Turned to 0.5 N·m with a 0.6 × 3.5 mm blade or a cross-tip driver, this part raises a steel cage that clamps a control wire in a relay's plug, and it must not fall out when backed off. From its plastic seat, which has a 2.7 mm hole, the cage's M2.5 thread lies 4.5 to 7.0 mm behind when open and moves 2.7 mm toward the seat to close, while a fixed contact 7.0 mm behind the seat limits the length. In front of the seat is a well 4.0 mm in diameter, where two plastic nibs begin 1.7 mm up and narrow to 3.6 mm apart at 2.15 mm; the plug works in a dry cabinet at 40 °C, and 200,000 of the part are needed each year.

At 0.5 N·m the M2.5 core, 1.95 mm across, sees 16 × 500 / (π × 1.95³) = 340 MPa in shear. A soft class 4.8 screw yields at roughly 200 MPa in shear and would twist, so this one is cold headed from 23MnB4, thread-rolled, hardened to class 10.9 and zinc-plated.

The shank is 7 mm long, threaded throughout. It ends level with the open cage's thread, so all 2.5 mm stay engaged over the whole travel; a shorter screw would lose some of that. Its end also bears on the contact, which takes the clamping force: at 0.5 N·m this is roughly 500 / (0.2 × 2.5) = 1,000 N, and the 5.6 mm² ring of plastic under the head would see 180 MPa, far more than it can bear. A longer screw would hold the head off its seat.

The head is 3.8 mm in diameter. It snaps past the nibs with 0.1 mm of overlap a side and then turns freely in the 4.0 mm well. Its last 0.5 mm is coned to clear the nibs. A slot 0.7 mm wide and 0.8 mm deep takes the 0.6 mm blade, and a cross recess 1.3 mm deep takes the other driver.

The model, in FreeCAD:

```python
"""Plug screw."""

import FreeCAD as App
import Part
from FreeCAD import Vector

SCREW_HEAD_D = 3.8
CROSS = (2.3, 0.7, 1.3)
SLOT = (0.7, 0.8)
M25 = 2.5
SCREW_L = 7
SCREW_HEAD_H = 1.7
SCREW_CROWN = 0.5
SCREW_HEAD = [(SCREW_HEAD_D / 2, 0), (SCREW_HEAD_D / 2, SCREW_HEAD_H), (M25 / 2, SCREW_HEAD_H + SCREW_CROWN), (0, SCREW_HEAD_H + SCREW_CROWN)]


def revolved(profile):
    points = [Vector(x, 0, z) for x, z in profile]
    face = Part.Face(Part.makePolygon(points + points[:1]))
    return face.revolve(Vector(0, 0, 0), Vector(0, 0, 1), 360)


def centred_box(length, width, z_min, z_max):
    return Part.makeBox(length, width, z_max - z_min, Vector(-length / 2, -width / 2, z_min))


screw = revolved([(0, -SCREW_L), (M25 / 2, -SCREW_L), (M25 / 2, 0), *SCREW_HEAD])

top = SCREW_HEAD_H + SCREW_CROWN
cross = centred_box(CROSS[0], CROSS[1], top - CROSS[2], top + SLOT[1])
cross = cross.fuse(centred_box(CROSS[1], CROSS[0], top - CROSS[2], top + SLOT[1]))
slot = centred_box(2 * SCREW_HEAD_D, SLOT[0], top - SLOT[1], top + SLOT[1])
screw = screw.cut(cross.fuse(slot).removeSplitter()).removeSplitter()

result = screw
Part.show(result)
```
